In a servo's gear train, this part takes the drive from the motor's pinion and hands it on at lower speed. It turns freely on a fixed 1 mm steel pin and rests on a 2.4 mm thrust pad; the pad's top is z = 0.

Input: PA6 pinion 5.7 mm away, 9 teeth, module 0.2, shift +0.7, z -0.05 to 1.45; reduction 5.33:1. Output: glass-filled nylon wheel 6 mm away on the opposite side, 39 teeth, module 0.25, shift -0.85, z 1.05 to 2.0; reduction 4.33:1. Pressure angle is 25° throughout. The next gear on the pin rests on this one at z 2.25.

It carries 6.5 mN m at stall and turns at up to 4,900 rpm, greased. The side walls are 5.15 mm from the pin, and a 1.8 mm collar stands 6 mm from it. 200,000 a year.

The ratios call for a 48-tooth wheel and a 9-tooth pinion, moulded as one piece. Acetal is the choice because both neighbours are nylon and unlike plastics should mesh. It needs no glass: the wheel's teeth see 6.5 mN m / 4.8 mm = 1.4 N and the pinion's 5.8 N.

The wheel is 0.8 mm wide, which leaves 0.25 mm under the next wheel. At 9.84 mm across it clears the collar by 0.18 mm. The pinion runs up to 2.25 mm, where its end carries the gear above. The bore is 1.04 mm, for 0.04 mm of play on the pin.

Three gates spaced round the wheel feed it evenly. Their scars sit in dimples 0.35 mm deep in the underside, outside the thrust pad, so none can rub.

The part in CadQuery (millimetres):

```python
"""First gear."""

import math
import cadquery as cq

BOTTOM_H = 4.4
MIDDLE_H = 10.2
DECK_DROP = 0.2  # the deck lies below the upper seam
SMALL_CHAMFER = 0.08
STAGE_1, STAGE_2, STAGE_3, STAGE_4 = (0.2, 9, 48), (0.25, 9, 39), (0.3, 10, 30), (0.375, 8, 24)
PRESSURE_ANGLE = 25  # for strong roots on few teeth
PINION_FORMS = {STAGE_1: (0.7, 0.75, 1.2), STAGE_2: (0.85, 0.7, 1.25), STAGE_3: (0.35, 0.9, 0.8), STAGE_4: (0.1, 0.95, 0.55)}
WHEEL_FORMS = {STAGE_1: (-0.7, 1.3, 0.5), STAGE_2: (-0.85, 1.3, 0.35), STAGE_3: (-0.35, 1, 0.65), STAGE_4: (-0.1, 0.9, 0.75)}
BACKLASH = 0.1  # in modules
FACE_1 = 0.8
FACE_2 = 0.95
WHEEL_GAP = 0.25
PAD_H = 0.15
BORE_PLAY = 0.04
DIMPLE_D, DIMPLE_H, GATE_RING_R, GATES = 1.3, 0.35, 2.4, 3  # the scars of the gates lie sunk
PIN_D = 1
CASE_SCREW = (1, 18, 2.2, 0.9)
CASE_Z = CASE_SCREW[3]  # the servo stands on its screw heads
LOWER_SEAM_Z = CASE_Z + BOTTOM_H
UPPER_SEAM_Z = LOWER_SEAM_Z + MIDDLE_H
DECK_Z = UPPER_SEAM_Z - DECK_DROP
GEAR_1_Z = DECK_Z + PAD_H
GEAR_2_Z = GEAR_1_Z + FACE_1 + WHEEL_GAP
GEAR_3_Z = GEAR_2_Z + FACE_2 + WHEEL_GAP


def polar(radius, degrees):
    return radius * math.cos(math.radians(degrees)), radius * math.sin(math.radians(degrees))


def involute_teeth(module, teeth, form, first):
    """Spur teeth whose flanks run into one full round at the root; one tooth points to the angle first."""
    shift, addendum, depth = form
    pressure = math.radians(PRESSURE_ANGLE)
    base = module * teeth / 2 * math.cos(pressure)
    tip, foot = module * (teeth / 2 + shift + addendum), module * (teeth / 2 + shift - depth)
    thickness = math.pi / 2 + 2 * shift * math.tan(pressure) - BACKLASH / 2

    def roll(radius):
        return math.acos(base / radius)

    def half_angle(radius):
        return math.degrees(thickness / teeth + math.tan(pressure) - pressure - math.tan(roll(radius)) + roll(radius))

    pitch = 360 / teeth
    half_gap = math.radians(pitch / 2 - half_angle(foot))
    root = foot * (math.cos(roll(foot)) - math.sin(half_gap)) / math.cos(roll(foot) + half_gap)
    flank = [foot + (tip - foot) * (k / 5) ** 2 for k in range(6)]
    outline = cq.Workplane("XY").moveTo(*polar(foot, first - half_angle(foot)))
    for at in (first + k * pitch for k in range(teeth)):
        outline = (
            outline
            .spline([polar(r, at - half_angle(r)) for r in flank[1:]], includeCurrent=True)
            .threePointArc(polar(tip, at), polar(tip, at + half_angle(tip)))
            .spline([polar(r, at + half_angle(r)) for r in flank[-2::-1]], includeCurrent=True)
            .threePointArc(polar(root, at + pitch / 2), polar(foot, at + pitch - half_angle(foot)))
        )
    return outline.close()


def pinion_teeth(stage, first=90):
    return involute_teeth(stage[0], stage[1], PINION_FORMS[stage], first)


def wheel_teeth(stage, toward=90):
    """A gap points toward the pinion that drives it."""
    return involute_teeth(stage[0], stage[2], WHEEL_FORMS[stage], toward + 180 / stage[2])


wheel = wheel_teeth(STAGE_1)
face = FACE_1
pinion = pinion_teeth(STAGE_2, -90)
height = GEAR_3_Z - GEAR_1_Z
shaft_d = PIN_D

dimple = cq.Solid.makeCone(DIMPLE_D / 2, DIMPLE_D / 2 - DIMPLE_H, DIMPLE_H)
dimples = cq.Workplane("XY").polarArray(GATE_RING_R, 0, 360, GATES).eachpoint(lambda loc: dimple.moved(loc))

gear = (
    wheel.extrude(face)
    .union(pinion.extrude(height))
    .cut(cq.Workplane("XY").circle((shaft_d + BORE_PLAY) / 2).extrude(height))
    .edges(cq.selectors.BoxSelector((-0.1, -0.1, -0.1), (0.1, 0.1, 0.1)))
    .chamfer(SMALL_CHAMFER)
    .cut(dimples)
)

result = gear
```
